This piece joins a microplate carrier to its guide rod and drive belt. Datum: rod axis at the piece's middle; x right, y along the rod, z up (mm).

- Two sintered bushes, 12 outside and 12 long, run on the 8 mm rod.
- The carrier's underside lies at z -7, its right edge at x -10. Its M3 screws are at (-21, -10) and (-21, 11), its 3 mm dowels at (-16, -13) and (-16, 14).
- The belt, 6 wide, runs with its back at x 23.25, centred on z 0. A clamp plate takes two M3 screws at z ±5.5.
- A sensor flag screws on at z 10, with M3 at (10, ±5.5).
- At one end of travel a pulley flange, 16 in diameter, is centred at (30, 15).
- The floor is at z -15; screw heads on it, which the piece passes over, reach up to z -12.6.

A hand presses the carrier with 20 N at (-82, -117); a separate rail takes the roll. The belt pulls 40 N at most. 1,000 a year.

A load 117 mm ahead of the middle tries to tip the carriage, so the bushes belong as far apart as its length allows. At 40 mm long their centres are 28 mm apart, and the front one carries 20 x (117 + 14)/28 = 94 N, about 1 MPa on its bore.

Milled 6061 aluminium lets one pass cut the 12 mm bore for both bushes, which keeps them in line. The thinnest outer wall beside the bore is 3.5 mm, on the carrier's side, where space ends at x -10.

A ledge 5 mm thick reaches under the carrier, with threads and pressed dowels; the dowels set its squareness, the screws only hold.

On the other side a pad meets the belt's back at x 23.25, so the belt runs straight through its clamp. The pad is only 18 mm long and clears the pulley flange by 1 mm. R5.5 corners blend it into the body.

The model, in CadQuery:

```python
"""Carriage."""

import math
import cadquery as cq

TAP_DRILL = {2.5: 2.05, 3: 2.5, 4: 3.3}
M3_BLIND = (7, 9)
DOWEL_PRESS = 2.98
CARRIER_AT = (-47, -77, 96)
CARRIER_Z = (-4, 6)
CARRIER_SCREWS, CARRIER_DOWELS = [(61, 107), (61, 128)], [(66, 104), (66, 131)]
ROD_X = 35
ROD_Z = 99
BUSH_D = 12
CARRIAGE_Y, CARRIAGE_X, CARRIAGE_L, CARRIAGE_Z, LEDGE_X, PAD_L = 40, (-9.5, 10), 40, (-12, 10), -27, 18  # about the rod, but for CARRIAGE_Y: like CARRIER_AT, ROD_X, ROD_Z and BELT_X, it is a place in the whole machine
CLAMP_PITCH = 11
FLAG_SCREWS = [(10, -5.5), (10, 5.5)]
BELT_X = 65
BELT_PITCH = 2
BELT_BACK = 0.38
PULLEY_TEETH = 20
PULLEY_R = PULLEY_TEETH * BELT_PITCH / (2 * math.pi)
PAD_X = BELT_X - PULLEY_R - BELT_BACK - ROD_X


def block(x, length, z):
    return cq.Workplane("XY", origin=(x[0], 0, z[0])).box(
        x[1] - x[0], length, z[1] - z[0], centered=(False, True, False)
    )


def blind_threads(body, plane, points, d, depths):
    return (
        body.copyWorkplane(plane)
        .pushPoints(points).hole(d, depths[0])
        .pushPoints(points).hole(TAP_DRILL[d], depths[1])
    )


def moved(points, by):
    return [(u + by[0], v + by[1]) for u, v in points]


CARRIAGE_SCREWS, CARRIAGE_DOWELS = (moved(points, (CARRIER_AT[0] - ROD_X, CARRIER_AT[1] - CARRIAGE_Y)) for points in (CARRIER_SCREWS, CARRIER_DOWELS))
LEDGE_TOP = CARRIER_AT[2] + CARRIER_Z[0] - ROD_Z

low, high = CARRIAGE_Z
carriage = (
    block(CARRIAGE_X, CARRIAGE_L, CARRIAGE_Z)
    .union(block((0, PAD_X), PAD_L, CARRIAGE_Z))
    .edges("|Z")
    .edges(cq.selectors.BoxSelector(
        (CARRIAGE_X[1] - 1, -PAD_L / 2 - 1, low),
        (CARRIAGE_X[1] + 1, PAD_L / 2 + 1, high),
    ))
    .fillet(5.5)
    .union(block((LEDGE_X, 0), CARRIAGE_L, (low, LEDGE_TOP)))
)
carriage = (
    carriage.copyWorkplane(cq.Workplane("XZ", origin=(0, -CARRIAGE_L / 2, 0)))
    .hole(BUSH_D)
    .faces("<Y or >Y").edges("%CIRCLE").chamfer(0.3)
)
carriage = (
    carriage.copyWorkplane(cq.Workplane("XY", origin=(0, 0, LEDGE_TOP)))
    .pushPoints(CARRIAGE_SCREWS).hole(3)
    .pushPoints(CARRIAGE_DOWELS).hole(DOWEL_PRESS)
)
carriage = blind_threads(carriage, cq.Workplane("XY", origin=(0, 0, high)), FLAG_SCREWS, 3, M3_BLIND)
carriage = blind_threads(
    carriage,
    cq.Workplane("YZ", origin=(PAD_X, 0, 0)),
    [(0, -CLAMP_PITCH / 2), (0, CLAMP_PITCH / 2)],
    3,
    M3_BLIND,
)

result = carriage
```
